Between the two jaws of a parallel gripper, a sliding piece turns the pull of a rod into jaw movement. Distances run forward from the rod's shoulder, with the jaws closed.

- Rod: M3, on the axis; it moves 5.96 mm forward to open the jaws 5 mm each, in opposite directions.
- One jaw lies above and one below. Seen from the front, the lower one opens to the right and the upper one to the left. Their flat recess floors are 2.55 mm from the mid-plane, and the recesses' side walls come as near as 7.5 mm to the axis.
- Each floor has a groove 3 mm wide, at 40 degrees to the rod, crossing the axis at 4 mm. The two slant opposite ways, and are 4.65 mm deep from the mid-plane. Their mouths are chamfered 0.3 mm.
- The jaws start at 2 mm; before that the piece sits in a round hole of 15.5 mm.
- Room ahead when open: the recess ends at 14.4 mm.
- Rod pull 235 N at 8 bar; greased, sliding at every stroke.
- One per gripper, 400 a year.

A flat blade with one slanted lug on each face does the job. The blade is 14 mm wide, 8 long and 5 thick. The width comes close to what the round hole allows: its corners lie 7.3 mm from the axis in a 7.75 radius. The lugs push at different heights and so try to roll the blade, and a wide blade resists that with less pressure on the recess floors.

Each lug is 2.97 wide and 2 high. With half the pull, its flank carries 117 N / sin 40° = 183 N. When closed, about 7.8 x 1.65 mm of it bears, which makes 14 MPa.

For that sliding contact I take 16MnCr5, milled soft, case-hardened with the thread plugged, then ground on the faces and lug flanks. Shallow reliefs beside the lugs give the wheel room. The blade keeps 0.05 mm of play to each floor, so the rod can centre it without binding.

The model, in CadQuery:

```python
"""Wedge. Pushed forward, its lower lug drives the right jaw out and its upper lug the left.
The lugs' couple goes into the blade's ground faces, which bear on the floors of the jaws' recesses; their play lets the rod alone place the wedge.
The rod's axis runs along y, and forward is -y: the rod's shoulder, from which the brief counts, lies at y = -24. Up is +z, and right is +x."""

import math

import cadquery as cq

LEAD_IN, EDGE = 0.4, 0.3
WEDGE_ANGLE = 40
WEDGE_REAR, WEDGE_L, WEDGE_W, WEDGE_T = -24, 8, 14, 5
LUG_Y = WEDGE_REAR - WEDGE_L / 2
LUG_W = 2.97
LUG_H = 2
LUG_RELIEF = (1, 0.15)
ROD_THREAD = 3

RAMP_TURN = 90 - WEDGE_ANGLE
LUG_RUN = WEDGE_L / 2 / math.tan(math.radians(RAMP_TURN))
LUG_HALF = LUG_W / 2 / math.sin(math.radians(RAMP_TURN))

wedge = (
    cq.Workplane("XY", origin=(0, LUG_Y, 0))
    .box(WEDGE_W, WEDGE_L, WEDGE_T)
    .edges("|Y")
    .chamfer(EDGE)
)
for face in (1, -1):
    root = cq.Workplane("XY", origin=(0, LUG_Y, face * WEDGE_T / 2))
    lug = (
        root.polyline(
            [
                (-face * LUG_RUN - LUG_HALF, WEDGE_L / 2),
                (-face * LUG_RUN + LUG_HALF, WEDGE_L / 2),
                (face * LUG_RUN + LUG_HALF, -WEDGE_L / 2),
                (face * LUG_RUN - LUG_HALF, -WEDGE_L / 2),
            ]
        )
        .close()
        .extrude(face * LUG_H)
    )
    # Reliefs for the grinding wheel at the lug's root
    reliefs = (
        root.transformed(rotate=(0, 0, -face * RAMP_TURN))
        .rarray(1, LUG_W + LUG_RELIEF[0], 1, 2)
        .rect(2 * WEDGE_W, LUG_RELIEF[0])
        .extrude(-face * LUG_RELIEF[1])
    )
    wedge = wedge.union(lug).cut(reliefs)

result = wedge.copyWorkplane(
    cq.Workplane("ZX", origin=(0, WEDGE_REAR, 0))
).cskHole(ROD_THREAD, ROD_THREAD + LEAD_IN, 90)
```
